- Links a pump head's hand-operated cover to the carrier that presses the track onto the tube. Turning the cover by 90° must lift the carrier 8 mm.
- Datum: the hinge axis, on the head's centre plane.
- Hinge: a 4 mm pin, 24 long, turns in a fixed lug 12.6 wide; the pin is pressed into this part.
- Two 4 × 10 posts, also pressed in, reach sideways into slots in the carrier's cheeks, which begin 12.5 from the centre plane. Shut, the posts stand 8.95 below the hinge and 0.94 behind it, so that the load locks the cover.
- The cover's pocket is 30.3 wide, begins 17.5 forward of the hinge and ends 25.65 forward; it is 1.5 deep and open below, with its roof 0.8 above the hinge. M3 screws pass upwards into it at ±11.5, 21.5 forward.
- The tube pushes back with up to 106 N, shared by the posts.
- Make 100 a year.

The squeeze on the tube runs through this piece from the posts to the hinge pin, and the distance between those holes sets the carrier's height. A plastic part would creep under a load that stays on for weeks, so I mill it from 6061-T6. Outline, hinge hole and post hole are cut in one set-up, which holds their 9 mm spacing.

A fork 13.2 wide straddles the lug with 0.3 mm a side. Its two ears are 5.6 thick and end 12.2 from the centre, just clear of the carrier's cheeks. Each post bears on its ear with 53 / (4 × 5.6) = 2.4 MPa on average; its overhang makes that several times more at the ear's edge, still little for this alloy. The holes are 0.015 under size to grip the pins, with small lead-ins on the outer faces.

Forward of the fork the lever becomes a tongue, 4 thick and 30 wide, that fills the cover's pocket and stands 2.5 out of it. Two 3.4 mm holes pass the cover's screws.

CAD program (CadQuery, mm):

```python
"""Cam lever. The hinge axis lies at y = -24, z = 35; x runs from the head's centre plane, y rearward, z up."""

import cadquery as cq
from math import cos, radians, sin

SIDES = (-1, 1)
M3_CLEAR = 3.4
TIGHT = 0.015
HINGE = (-24, 35)
CAM_R = 9
CAM_PAST = 6
HINGE_PIN = 4
POST_PIN = 4
POST = (HINGE[0] + CAM_R * sin(radians(CAM_PAST)), HINGE[1] - CAM_R * cos(radians(CAM_PAST)))
EAR_X = (6.6, 12.2)
TONGUE_X, TONGUE_Y, TONGUE_Z, FORK_Y, COVER_SCREWS = 15, (-49.5, -41.5), (31.8, 35.8), -30, (11.5, -45.5)  # the cam lever carries the cover


def slab(x, y, z):
    """A block between two values on each axis."""
    size = [abs(b - a) for a, b in (x, y, z)]
    return cq.Workplane("XY", origin=(sum(x) / 2, sum(y) / 2, sum(z) / 2)).box(*size)


def lead_in(d, at, outward, size=0.3):
    """A 45 degree chamfer at the mouth of a hole."""
    cone = cq.Solid.makeCone(d / 2 + size, d / 2 - 0.1, size + 0.1, cq.Vector(*at), cq.Vector(*outward) * -1)
    return cq.Workplane(obj=cone)


def lever_blank():
    (hy, hz), rear, sole = HINGE, HINGE[0] + 4.3, POST[1] - 3.3
    outline = {
        (TONGUE_Y[0], TONGUE_Z[0]): 0.5,
        (TONGUE_Y[0], TONGUE_Z[1]): 0.5,
        (hy - 12, TONGUE_Z[1]): 7,
        (hy - 3, hz + 4.5): 4,
        (rear, hz + 4.5): 4,
        (rear, sole): 3,
        (hy - 2, sole): 3,
        (hy - 11, TONGUE_Z[0]): 7,
    }
    blank = cq.Workplane("YZ").polyline(list(outline)).close().extrude(TONGUE_X, both=True)
    for corner, radius in outline.items():
        blank = blank.edges("|X").edges(cq.selectors.NearestToPointSelector((0, *corner))).fillet(radius)
    return blank


lever = lever_blank().cut(slab((-EAR_X[0], EAR_X[0]), (FORK_Y, 0), (0, 50)))
for s in SIDES:
    lever = lever.cut(slab((s * EAR_X[1], s * TONGUE_X), (TONGUE_Y[1], 0), (0, 50)))

lever = lever.cut(
    cq.Workplane("XY", origin=(0, 0, TONGUE_Z[0]))
    .pushPoints([(s * COVER_SCREWS[0], COVER_SCREWS[1]) for s in SIDES])
    .circle(M3_CLEAR / 2)
    .extrude(TONGUE_Z[1] - TONGUE_Z[0])
)

for d, at in ((HINGE_PIN, HINGE), (POST_PIN, POST)):
    lever = lever.cut(cq.Workplane("YZ").center(*at).circle((d - TIGHT) / 2).extrude(TONGUE_X, both=True))
    for s in SIDES:
        lever = lever.cut(lead_in(d, (s * EAR_X[1], *at), (s, 0, 0), 0.2))

result = lever
```
